In a mobile robot's chassis, this part carries the left rear castor and forms the bulkhead behind the left wheel bay. Sizes in mm are left of the robot's middle plane, behind the wheel axle, and above the floor. The castor housing, 40 in diameter, passes up through the part at (158, 210); its flange bears on the underside at height 112 with three M4 screws on a 52 circle, one foremost. It pushes up with up to 790 N. The part joins a chassis wall (outer face at 99, rear end at 278, top fold under the deck out to 123) and a deck (underside at height 314). The battery slides in past the wall's rear end, its side at 92. The wheel bay ends at 120; a spring bridge is fastened there, 145 and 171 out at height 232, and a corner brace 204 out at heights 141 and 191 and at (204, 149) and (204, 199). At height 133 it also holds skins by magnets, which meet steel discs 1 thick and up to 19 across, glued to this part; its own faces there lie 4.1 off the skins' inner faces at (241, 155), (240, 185), (213, 253), (160, 306) and (116, 325). 600 a year.

The castor load has to reach both wall and deck, so one blank makes shelf and bulkhead together. It is 3 mm aluminium 5052-H32, laser-cut and folded; this alloy folds without cracking at the 4 mm bend radius.

- The bulkhead is 86 mm wide and rises from the shelf to the deck, where a short fold takes two rivets. It starts 5 mm clear of the wall's top fold, so the bay stays open for 29 mm beside the wall.
- A 27 mm fold along the wall takes three more, in 4.9 mm holes.
- The castor hole is 40.4 mm, which leaves 0.2 mm round the housing. The three M4 clearance holes lie round it.
- Holes in the bulkhead take the spring bridge, and four more, in shelf and bulkhead, a gusset beside the castor.
- Five fingers, 20 mm wide, are folded up from the edge. Each is bent to lie parallel to its skin, so that a flat magnet seats fully.

The outer corner is cut back to follow the skins.

The part in build123d (millimetres):

```python
"""Left shelf.

x points to the robot's right, y forward and z up; the origin lies on the floor, midway between the drive wheels.
So the brief's (158, 210) is x = -158, y = -210 here. The right shelf is built first and then mirrored.
"""

import functools
import math
from build123d import *

SKIN, SEAM = 3, 1
SKIN_LOW = 39
WAIST = 195
SHOULDER = 369
SIDE_X, SIDE_R = (243, 248, 239), 3600  # half width, and the bow of the sides
EDGE_Y, EDGE_BEVEL, EDGE_DROP = (201, 231, 186), 14, 3  # half length of a side skin, and the bevel along both its ends
NOSE_Y = (335, 342, 328)
TAIL_Y = (344, 349, 341)
CREASE_X, CREASE_R = (190, 192, 187), 32  # where the rear arc turns into the corner facets
RIM = ((0, 0, 1), (4, 1.2, 1.12), (7.5, 3.6, 1.34), (11, 7.6, 1.6))  # the rolled-in top edge: rise, inset, and the wall's width in walls
SHEET, BEND, FLANGE, RIVET_EDGE, SET_BACK = 3.04, 4, 27, 17, 9  # a web ends SET_BACK short of a fold's outer corner
RIVET_HOLE = 4.9
TUNNEL_X = 96
SHELF_Z, SHELF_X, BULKHEAD_Y, BULKHEAD_X = 112, 214, 120, 128
DECK_Z = 317
BRIDGE_Z = 215
BRIDGE_RIVETS = 13
TAB_W = 20
TAB_END = 10
MAGNET_UP = 21
MAGNET_T = 3
STRIKE_T = 1
BOND = 0.1
SHELF_TOP = SHELF_Z + SHEET
DECK_LOW = DECK_Z - SHEET
WEB_X = 150
WEB_T = 16
WEB_MID = WEB_X + WEB_T / 2
REAR_CASTOR, FRONT_CASTOR = (158, -210), (120, 235)  # as far out as leaves 3 between a swivelling wheel and the skins
POT_D = 40
POT_PCD = 52
GUSSET_XS = {-1: SHELF_X - FLANGE, 1: 160}
GUSSET_RIVET_AT = (26, 76)
CLEAR = {3: 3.4, 4: 4.5, 5: 5.5, 6: 6.6, 8: 9}
X, Y, Z = Vector(1, 0, 0), Vector(0, 1, 0), Vector(0, 0, 1)
UP = (Align.CENTER, Align.CENTER, Align.MIN)
SIDES = (1, -1)


def at(point, axis=Z, across=None):
    """A place whose z points along axis."""
    return Location(Plane(point, x_dir=across or (Y if abs(Vector(axis).X) > 0.9 else X - Vector(axis) * Vector(axis).X), z_dir=axis))


def ring_of(d, count, start=45):
    return [(d / 2 * math.cos(a), d / 2 * math.sin(a)) for a in (math.radians(start + 360 * k / count) for k in range(count))]


def outline_of(points, corner=0):
    """A face through points (x, y) or (x, y, radius)."""
    with BuildSketch() as shape:
        Polygon(*[p[:2] for p in points], align=None)
        for p in points:
            if radius := p[2] if len(p) > 2 else corner:
                fillet(shape.vertices().sort_by_distance(p[:2])[0], radius)
    face = shape.sketch.face()
    return face if face.normal_at().Z > 0 else -face


def plate(face, plane, thickness, mode=Mode.ADD):
    extrude(plane * face, thickness, dir=plane.z_dir, mode=mode)


def rod(d, low, high, places=((0, 0, 0),), mode=Mode.ADD):
    with Locations(*places), Locations((0, 0, low)):
        Cylinder(d / 2, high - low, align=UP, mode=mode)


def pierce(places, d, reach=7):
    rod(d, -reach, reach, places, Mode.SUBTRACT)


def flange(a, b, out, up, high=FLANGE, t=SHEET, r=BEND, angle=90, neck=6, corner=4):
    """A fold whose outer corner runs from a to b: the sheet comes along out and turns toward up."""
    a, b, turn_ = Vector(a), Vector(b), math.radians(angle)
    back, (c, s) = (r + t) * math.tan(turn_ / 2) + neck, (math.cos(turn_), math.sin(turn_))
    section = outline_of([(-back, 0), (0, 0, r + t), (high * c, high * s), (high * c - t * s, high * s + t * c), (-t * math.tan(turn_ / 2), t, r), (-back, t)])
    fold = Solid.extrude(Plane(a, x_dir=out, z_dir=out.cross(up)) * section, b - a)
    tips = [e for e in fold.edges() if abs((e.center() - a).dot(out * c + up * s) - high) < 1e-3 and abs(e.length - t) < 1e-3]
    add(fold.fillet(corner, tips))


def swell(sizes, z):
    """A size at height z, on the parabola through its three values."""
    heights = (SKIN_LOW, WAIST, SHOULDER)
    return sum(s * math.prod((z - o) / (h - o) for o in heights if o != h) for s, h in zip(sizes, heights))


def side_x(y, z):
    return swell(SIDE_X, z) - SIDE_R + math.sqrt(SIDE_R**2 - y * y)


def corner(z):
    """Where the end skins slip behind a side skin."""
    y = swell(EDGE_Y, z)
    return side_x(y, z) - EDGE_DROP - SKIN - SEAM, y + SEAM


def side_outline(z, inset):
    edge, past, far, back = swell(EDGE_Y, z), 5, 250, 170
    y = edge - EDGE_BEVEL
    x, slope = side_x(y, z) - inset, (side_x(y, z) - side_x(edge, z) + EDGE_DROP) / EDGE_BEVEL
    foot = x - slope * (EDGE_BEVEL + past)
    half = [(x, y), (foot, edge + past), (foot, far), (back, far)]
    return [Edge.make_three_point_arc((x, -y), (side_x(0, z) - inset, 0), (x, y)), *Wire.make_polygon(half + [(u, -v) for u, v in half[::-1]], close=False).edges()]


def nose_outline(z, inset, tips=NOSE_Y):
    (x, y), tip, back = corner(z), swell(tips, z), 160
    r = (x * x + (tip - y) ** 2) / (2 * (tip - y))
    half = math.sqrt((r - inset) ** 2 - (back - tip + r) ** 2)
    return [Edge.make_three_point_arc((half, back), (0, tip - inset), (-half, back)), Edge.make_line((-half, back), (half, back))]


def tail_outline(z, inset):
    r, (x, y), back = swell(TAIL_Y, z), corner(z), -160
    crease = Vector(swell(CREASE_X, z), -math.sqrt(r * r - swell(CREASE_X, z) ** 2))
    along = (Vector(x, -y) - crease).normalized()
    out = Vector(along.Y, -along.X)
    reach = crease.dot(out) - CREASE_R
    centre = out * reach - along * math.sqrt((r - CREASE_R) ** 2 - reach**2)
    a, m, b = (centre + v.normalized() * (CREASE_R - inset) for v in (centre, centre.normalized() + out, out))
    c = b + along * ((back - b.Y) / along.Y)
    a2, m2, b2, c2 = (Vector(-p.X, p.Y) for p in (a, m, b, c))
    return [Edge.make_three_point_arc(a2, (0, inset - r), a), Edge.make_three_point_arc(a, m, b), Edge.make_line(b, c), Edge.make_line(c, c2), Edge.make_line(c2, b2), Edge.make_three_point_arc(b2, m2, a2)]


@functools.cache
def hull(outline, wall=0.0, shoulder=SHOULDER):
    """The solid body behind a skin, less a wall."""
    low, (rise, inset, wide), past = SKIN_LOW - 20, RIM[-1], 14
    with BuildPart() as body:
        loft([Face(Wire(outline(z, wall))).moved(Pos(0, 0, z)) for z in (low + (shoulder - low) * k / 4 for k in range(5))])
        loft([Face(Wire(outline(shoulder, i + wall * w))).moved(Pos(0, 0, shoulder + r)) for r, i, w in RIM])
        loft([Face(Wire(outline(shoulder, inset + wall * wide + more))).moved(Pos(0, 0, shoulder + rise + more)) for more in (0, past)])  # runs on past the trimmed edge
    return body.part


@functools.cache
def seat(outline, z, x=0, y=None, wall=SKIN):
    """The place on a skin's inside, its z toward the chassis; at y on a side skin, at x on an end skin."""
    ray = Axis((0, y, z), X) if y is not None else Axis((abs(x), 0, z), -Y if outline is tail_outline else Y)
    point, normal = max(hull(outline, wall).find_intersection_points(ray), key=lambda hit: hit[0].dot(ray.direction))
    hand = lambda v: Vector(math.copysign(v.X, x), v.Y, v.Z)
    return at(hand(point), -hand(normal), Z.cross(hand(normal)))


def tab(spot, level, up, gap=BOND + MAGNET_T + STRIKE_T):
    """A finger of the sheet whose outer face lies at level, folded so that it stands gap behind the skin at spot."""
    normal = -spot.z_axis.direction
    face, out = spot.position - normal * gap, Vector(normal.X, normal.Y).normalized()
    rise = (up - normal * normal.dot(up)).normalized()
    root, side = face - rise * ((face.Z - level) / rise.Z), Z.cross(out) * TAB_W / 2
    flange(root - side, root + side, out, up, abs(spot.position.Z - level) + TAB_END, angle=out.get_angle(rise), neck=22)


def magnets(s):
    """The magnets of one side: skin, the sheet that they hold on, place, and what they meet there. Cups locate a skin and bear its weight; discs only hold it on."""
    low, high, top, hand, cup, disc = SHELF_Z + MAGNET_UP, DECK_Z - MAGNET_UP, DECK_LOW + MAGNET_UP, "Right" if s > 0 else "Left", "Strike cup", "Strike disc"
    side = [*[("side skin", shelf, low, e * y, strike) for shelf, e in (("rear shelf", -1), ("front shelf", 1)) for y, strike in ((155, disc), (185, cup))], *[("side skin", "deck", high, y, disc) for y in (-94, 94, 165)],
            ("hatch", "deck top", top, -178, cup), ("hatch", "deck top", top + 19, -150, disc), ("hatch", "deck top", top, -122, cup)]
    tail = [(f"{hand} corner skin", "rear shelf", low, 160, cup), (f"{hand} corner skin", "rear shelf", low, 213, disc), (f"{hand} corner skin", "deck", high, 168, cup),
            ("Battery door", "rear shelf", low, 116, cup), ("Battery door", "deck", high, 113, cup), ("Sonar skin", "deck top", top, 141, cup), ("Sonar skin", "deck top", top, 208, disc)]
    nose = [("Front skin", "deck", high, 75, cup), ("Front skin", "deck", high, 185, disc), ("Front skin", "deck top", top, 135, disc)]
    return [*[(f"{hand} {name}", on, seat(side_outline, z, s, y), strike) for name, on, z, y, strike in side],
            *[(name, on, seat(outline, z, s * x), strike) for outline, rows in ((tail_outline, tail), (nose_outline, nose)) for name, on, z, x, strike in rows]]


def tabs(sheet, level, up, sides=SIDES):
    for spot in (spot for s in sides for _, on, spot, _ in magnets(s) if on == sheet):
        tab(spot, level, up)


RIVET_X = TUNNEL_X + RIVET_EDGE
SHELF_RIVETS = [at((s * TUNNEL_X, y, SHELF_Z + RIVET_EDGE), -s * X) for s in SIDES for y in (-258, -202, -146)]
BRIDGE_RIVET_PLACES = [at((s * WEB_MID + d * BRIDGE_RIVETS, e * (BULKHEAD_Y + SHEET), BRIDGE_Z + RIVET_EDGE), e * Y) for s in SIDES for e in SIDES for d in SIDES]
DECK_RIVETS = [at((s * x, y, DECK_Z)) for s in SIDES for x, y in [*[(RIVET_X, y) for y in (-255, -145, -30, 85)], *[(x, e * (BULKHEAD_Y + RIVET_EDGE)) for x in (145, 198) for e in SIDES]]]
CASTORS = [(s * x, y) for x, y in (REAR_CASTOR, FRONT_CASTOR) for s in SIDES]
GUSSETS = [at((s * GUSSET_XS[e], e * (BULKHEAD_Y + SHEET), SHELF_TOP), s * X, e * Y if s == e else Z) for s in SIDES for e in SIDES]
GUSSET_HOLES = [at(point, way) for u in GUSSET_RIVET_AT for point, way in (((u, SHEET, RIVET_EDGE), Y), ((SHEET, u, RIVET_EDGE), X))]
GUSSET_RIVETS = [gusset * hole for gusset in GUSSETS for hole in GUSSET_HOLES]
POT_SCREWS = [at((x + dx, y + dy, SHELF_TOP)) for x, y in CASTORS for dx, dy in ring_of(POT_PCD, 3, 90)]


@functools.cache
def make_right_shelf():
    wall, edge, front = TUNNEL_X + SHEET, TUNNEL_X + SHEET + SET_BACK, -BULKHEAD_Y - SET_BACK
    with BuildPart() as shelf:
        plate(outline_of([(edge, front, 4), (edge, -280, 2), (94, -284, 2), (100, -302), (150, -283), (176, -268), (SHELF_X, -212, 10), (SHELF_X, front)]), Plane.XY.offset(SHELF_Z), SHEET)
        flange((wall, -270, SHELF_Z), (wall, front - 6, SHELF_Z), -X, Z)
        flange((BULKHEAD_X, -BULKHEAD_Y, SHELF_Z), (SHELF_X, -BULKHEAD_Y, SHELF_Z), Y, Z, DECK_LOW - SHELF_Z - SET_BACK, corner=0.5)
        flange((BULKHEAD_X, -BULKHEAD_Y, DECK_LOW), (SHELF_X, -BULKHEAD_Y, DECK_LOW), Z, -Y)
        tabs("rear shelf", SHELF_Z, Z, [1])
        pierce(SHELF_RIVETS + BRIDGE_RIVET_PLACES + GUSSET_RIVETS + DECK_RIVETS, RIVET_HOLE)
        pierce([(*c, SHELF_Z) for c in CASTORS], POT_D + 0.4)
        pierce(POT_SCREWS, CLEAR[4])
    return shelf.part


part = make_right_shelf()

with BuildPart() as twin:
    add(mirror(part, Plane.YZ, mode=Mode.PRIVATE))

result = twin.part
```
